Between a motor's shaft and its holding brake we need a hub that the brake disc can slide on. It passes 35 N m in either direction.

Datum: the shaft's shoulder, 42 mm across, z rearward. The shaft is 35.98 mm, with a key 10 mm wide and 20 mm long that stands 3 mm out. A circlip closes the seat at z 24.

The disc is 3 mm thick and lies at z 11.65 to 14.65. Its internal spline has module 2, 32 teeth and 20° flanks. It moves up to 0.5 mm along the axis and is pushed on from the rear, blind, when the motor is closed. Round the hub stand a fixed plate with a 76 mm bore (z 5.5 to 10.2) and, from z 16 back, a moving plate with a 57 mm bore. Dry friction dust, 120 °C. 1,500 a year.

Sliding teeth and a keyed bore call for a steel that wears well without hardening. I take C45, turn the blank, hob the spline and broach the keyway.

The teeth are 15 mm long and 68 mm over their tips, which leaves 4 mm to the fixed plate. They are cut 0.1 mm thin so that the disc slides. Each carries about 35 / 0.032 / 32 = 34 N if all bear. Their rear ends have a 2 mm chamfer, because the disc has to find them blind. Only 1.35 mm of the disc then rides on full-height teeth, which is enough for 34 N.

Behind the teeth the hub necks down to 50 mm. That clears the moving plate's bore by 3.5 mm all round and still leaves 3.1 mm at the keyway's corners. The hub is 24 mm long, filling the space from shoulder to circlip. On the key's 10 mm of straight flank the pressure is 35 / 0.018 / (10 x 3) = 65 MPa.

The model, in CadQuery:

```python
"""Brake hub. Keyed to the shaft; the disc slides on its teeth"""

import math
import cadquery as cq

HUB_L = 24
HUB_BORE = 36
SPLINE_MODULE = 2
SPLINE_TEETH = 32
SPLINE_PLAY = 0.1
HUB_TEETH_L, HUB_LEAD_IN, HUB_NECK_D = 15, 2, 50  # the neck passes through the moving plate's bore
KEY_W = 10
KEYWAY = 3.3


def polar(radius, angle):
    return radius * math.cos(math.radians(angle)), radius * math.sin(math.radians(angle))


def gear_outline(module, teeth, thinner=0, addendum=1.0, dedendum=1.25):
    """Involute teeth of 20 degrees, one tooth on +x."""
    pitch_r, pressure = module * teeth / 2, math.radians(20)
    base_r, tip_r, root_r = pitch_r * math.cos(pressure), pitch_r + addendum * module, pitch_r - dedendum * module
    involute = lambda angle: math.tan(angle) - angle
    half = lambda r: math.degrees(math.pi / teeth / 2 - thinner / pitch_r / 2 + involute(pressure) - involute(math.acos(min(base_r / r, 1))))
    start = max(base_r, root_r)
    radii = [start + (tip_r - start) * k / 4 for k in range(5)]
    step = 360 / teeth
    outline = cq.Workplane("XY").moveTo(*polar(root_r, -half(start)))
    for k in range(teeth):
        a = 360 * k / teeth
        if root_r < start:
            outline = outline.lineTo(*polar(start, a - half(start)))
        outline = (
            outline.spline([polar(r, a - half(r)) for r in radii[1:]], includeCurrent=True)
            .threePointArc(polar(tip_r, a), polar(tip_r, a + half(tip_r)))
            .spline([polar(r, a + half(r)) for r in radii[-2::-1]], includeCurrent=True)
        )
        if root_r < start:
            outline = outline.lineTo(*polar(root_r, a + half(start)))
        outline = outline.threePointArc(polar(root_r, a + step / 2), polar(root_r, a + step - half(start)))
    return outline.close()


SPLINE_D = SPLINE_MODULE * (SPLINE_TEETH + 2)

blank = (
    cq.Workplane("XY")
    .circle(SPLINE_D / 2)
    .extrude(HUB_TEETH_L)
    .faces(">Z")
    .edges()
    .chamfer(HUB_LEAD_IN)
    .faces(">Z")
    .workplane()
    .circle(HUB_NECK_D / 2)
    .extrude(HUB_L - HUB_TEETH_L)
    .faces(">Z")
    .workplane()
    .hole(HUB_BORE)
    .faces(">Z")
    .edges()
    .chamfer(0.5)
    .faces("<Z")
    .edges(cq.selectors.RadiusNthSelector(0))
    .chamfer(0.8)
    .faces("<Z")
    .edges(cq.selectors.RadiusNthSelector(-1))
    .chamfer(1)
)

keyway = cq.Workplane("XY").box(HUB_BORE / 2 + KEYWAY, KEY_W, HUB_L, centered=(False, True, False))

hub = (
    gear_outline(SPLINE_MODULE, SPLINE_TEETH, SPLINE_PLAY, 1.1)
    .extrude(HUB_L)
    .intersect(blank)
    .cut(keyway)
)

result = hub
```
